From the lower edge of a drone's remote a carrier pulls out by 56 mm to support a phone of 250 g. With x from the remote's middle, y up from its lower edge and depth from its face, the carrier passes two openings 8.24 mm wide at x = 43.2 and -43.2 in a cross wall from y = 13.9 to 15.5, which must stop it both ways, and runs between ribs at depths of 15.1 and 21.8 mm; foam pads rub on its inner flanks, 39.2 mm from the middle. A jaw that closes on the phone hangs from it on two 2.2 mm screws, 60 mm long with 5 mm heads, at x = 43.2 and -43.2 and depth 19, and must move 26 mm against springs of 3.4 mm diameter that are 48.6 mm long when closed. 200,000 a year.

The screws and springs need long straight housings, and the phone needs two rails to lie on; two channels do both. Each is 8 mm wide, 6.5 mm deep and 68 mm long, and a crossbar joins them at the outer end. They are open at the back, so the springs are laid in, and the ABS part's mould needs only two side pins, for the screws' bores.

At the outer end a 2.42 mm bore guides each screw over about 6 mm, and the spring bears on the same wall. The channel is 3.95 mm wide for the spring, then 5.45 mm for the screw's head. The step between them stops the head after 26 mm.

The crossbar meets the cross wall when the slide is pushed in. Two ears near the inner end meet it after 56 mm.

Fully out, a wide phone's 2.5 N acts about 39 mm beyond the remote's edge. Each channel takes 48 N mm on a section modulus of 23 mm3, about 2 MPa.

The part in CadQuery (millimetres):

```python
"""Phone slide. Two channels and a crossbar; the phone's back lies on them."""

import cadquery as cq

RIB_SLOPE = 0.6  # draft of ribs, bosses and bores, in degrees
SLIDE_OUT, JAW_OUT = 56, 26
TRACK_X, TRACK_W, TRACK_Y0, TRACK_Y1, TRACK_Z0, TRACK_Z1, BAR_Y = 43.2, 8, 10, 78, -21.7, -15.2, 14
GUIDE_Z = -19
GUIDE_HEAD_Y = 64.6
GUIDE_HEAD_D = 5
JAW_SPRING, JAW_SPRING_Y = dict(wire=0.35, outer=3.4, active_coils=40, free_length=60), 16
GUIDE_WALL = (BAR_Y - 0.08, BAR_Y + 1.5)


def drafted(x0, x1, y0, y1, z0, z1):
    """The rectangle at z0, narrowing toward z1."""
    return (
        cq.Workplane("XY", origin=((x0 + x1) / 2, (y0 + y1) / 2, z0))
        .rect(abs(x1 - x0), abs(y1 - y0))
        .extrude(z1 - z0, taper=RIB_SLOPE)
    )


def guide_bores():
    return (
        cq.Workplane("XZ", origin=(0, JAW_SPRING_Y + 0.2, 0))
        .pushPoints([(TRACK_X, GUIDE_Z), (-TRACK_X, GUIDE_Z)])
        .circle(2.42 / 2)
        .extrude(JAW_SPRING_Y - TRACK_Y0 + 30.2)
    )


inner, outer, stop = TRACK_X - TRACK_W / 2, TRACK_X + TRACK_W / 2, GUIDE_WALL[1] - 0.07 + SLIDE_OUT

slide = drafted(-outer, outer, TRACK_Y0, BAR_Y, TRACK_Z0, TRACK_Z1)
for side in (1, -1):
    slide = slide.union(drafted(side * inner, side * outer, TRACK_Y0, TRACK_Y1, TRACK_Z0, TRACK_Z1))
    slide = slide.union(drafted(side * (outer - 0.5), side * (outer + 2), stop, stop + 2.5, TRACK_Z0, TRACK_Z0 + 3))

# For the springs, and wider for the guide screws' heads, whose step ends the jaw's travel.
for x in (TRACK_X, -TRACK_X):
    for w, y in (
        (JAW_SPRING["outer"] + 0.55, JAW_SPRING_Y - 0.06),
        (GUIDE_HEAD_D + 0.45, GUIDE_HEAD_Y - JAW_OUT - 0.05),
    ):
        slide = slide.cut(drafted(x - w / 2, x + w / 2, y, TRACK_Y1 + 1, TRACK_Z0 - 0.5, TRACK_Z1 - 1.2))

# the crossbar is an angle
slide = slide.cut(
    drafted(1.3 - inner, inner - 1.3, TRACK_Y0 + 1.3, BAR_Y + 1, TRACK_Z0 - 0.5, TRACK_Z1 - 1.2)
    if False
    else drafted(
        TRACK_W / 2 + 1.3 - TRACK_X, TRACK_X - TRACK_W / 2 - 1.3, TRACK_Y0 + 1.3, BAR_Y + 1, TRACK_Z0 - 0.5, TRACK_Z1 - 1.2
    )
)
slide = slide.cut(guide_bores())

result = slide
```
